In a drone's camera mount, this link hangs from the yaw motor and holds the roll motor, whose axis crosses the yaw axis at right angles. From that crossing, the yaw motor's face looks down at 38 mm above, and the roll motor's back rests against the link 29 mm aft; both have a 9 mm pilot, 1.5 mm high, and four M2 threads on a 14 mm circle. Up to 120 g hangs from the roll motor, centred at most 22 mm ahead of the yaw axis, and weighs up to 3.5 N in a climb; cables with plugs 6.6 mm across must pass from behind the link to its front, and the roll motor's load, a beam 22 mm high, must be stopped at 41° each way. Annual quantity: 1,000.

Two flat seats at a right angle make a bent strip the simplest answer: 5052-H32, which bends without cracking, 3 mm thick and 16 wide, with a 4 mm inner radius.

The two motor seats are cut with the blank. The remaining holes are drilled in a jig after bending, and the pin's is then reamed to 1.98 mm: a drill cuts a few hundredths wide, and the press fit has only 0.02 mm. The 9.2 mm pilot holes centre the motors, and the M2 screws only clamp.

A third 9.2 mm hole, 18 mm above the roll axis, passes the plugs. There the strip is weakest, with 6.8 mm left: 3.5 N on a 51 mm lever is 180 N mm, which gives 18 MPa.

The upright runs on below the roll motor to take a pressed 2 mm pin, 15.9 mm under the axis. A 22 mm beam touches it at (22 + 2) / 2 / cos 41° = 15.9 mm, so one pin stops both directions.

The model, in CadQuery:

```python
"""Yaw arm. The origin lies on the yaw axis, 17 mm above its crossing with the roll axis; z points up, and y aft."""

import math
import cadquery as cq

M2_CLEAR = 2.4
YAW_Y = -128
PITCH_Y = -150
GIMBAL_Z = -17
GM_H = 12
GM_HOLES = 14
GM_PILOT = (9, 1.5)
GM_SEAT = GM_PILOT[0] + 0.2
ROLL_STOP = 41
MOUNT_Z = 33
LINK_W, LINK_T, LINK_BEND, LINK_R = 16, 3, 4, 4  # of the bent strip: width, thickness, inner radius, corners
LEAD_WAY_Z = 1
STOP_PIN, STOP_PIN_HOLE = (2, 20), 1.98  # it stands in the yaw arm below the roll motor and stops that motor's load
BAR_BACK = 39
ROLL_FACE = PITCH_Y + BAR_BACK + GM_H  # the roll motor's base
BEAM_H = 22

YAW_ARM_TOP, YAW_ARM_FACE = MOUNT_Z - GM_H, ROLL_FACE - YAW_Y
YAW_ARM_LOW, YAW_ARM_BACK = YAW_ARM_TOP - LINK_T, YAW_ARM_FACE + LINK_T
STOP_PIN_Z = GIMBAL_Z - (BEAM_H + STOP_PIN[0]) / 2 / math.cos(math.radians(ROLL_STOP))
YAW_ARM_NOSE, YAW_ARM_FOOT = -LINK_W / 2 - 1, STOP_PIN_Z - 3.5

link = (
    cq.Workplane("YZ")
    .moveTo(YAW_ARM_NOSE, YAW_ARM_TOP)
    .lineTo(YAW_ARM_BACK - LINK_BEND - LINK_T, YAW_ARM_TOP)
    .tangentArcPoint((YAW_ARM_BACK, YAW_ARM_TOP - LINK_BEND - LINK_T), relative=False)
    .lineTo(YAW_ARM_BACK, YAW_ARM_FOOT)
    .lineTo(YAW_ARM_FACE, YAW_ARM_FOOT)
    .lineTo(YAW_ARM_FACE, YAW_ARM_LOW - LINK_BEND)
    .tangentArcPoint((YAW_ARM_FACE - LINK_BEND, YAW_ARM_LOW), relative=False)
    .lineTo(YAW_ARM_NOSE, YAW_ARM_LOW)
    .close()
    .extrude(LINK_W / 2, both=True)
    .edges("(|Z and <Y) or (|Y and <Z)")
    .fillet(LINK_R)
)

# yaw motor
link = (
    link.copyWorkplane(cq.Workplane("XY", origin=(0, 0, YAW_ARM_TOP)))
    .pushPoints([(0, 0)])
    .hole(GM_SEAT, LINK_T)
    .polarArray(GM_HOLES / 2, 45, 360, 4)
    .hole(M2_CLEAR, LINK_T)
)

# roll motor, lead way and stop pin
link = (
    link.copyWorkplane(cq.Workplane("XZ", origin=(0, YAW_ARM_FACE, GIMBAL_Z)))
    .pushPoints([(0, 0), (0, LEAD_WAY_Z - GIMBAL_Z)])
    .hole(GM_SEAT, LINK_T)
    .polarArray(GM_HOLES / 2, 45, 360, 4)
    .hole(M2_CLEAR, LINK_T)
    .pushPoints([(0, STOP_PIN_Z - GIMBAL_Z)])
    .hole(STOP_PIN_HOLE, LINK_T)
)

result = link
```
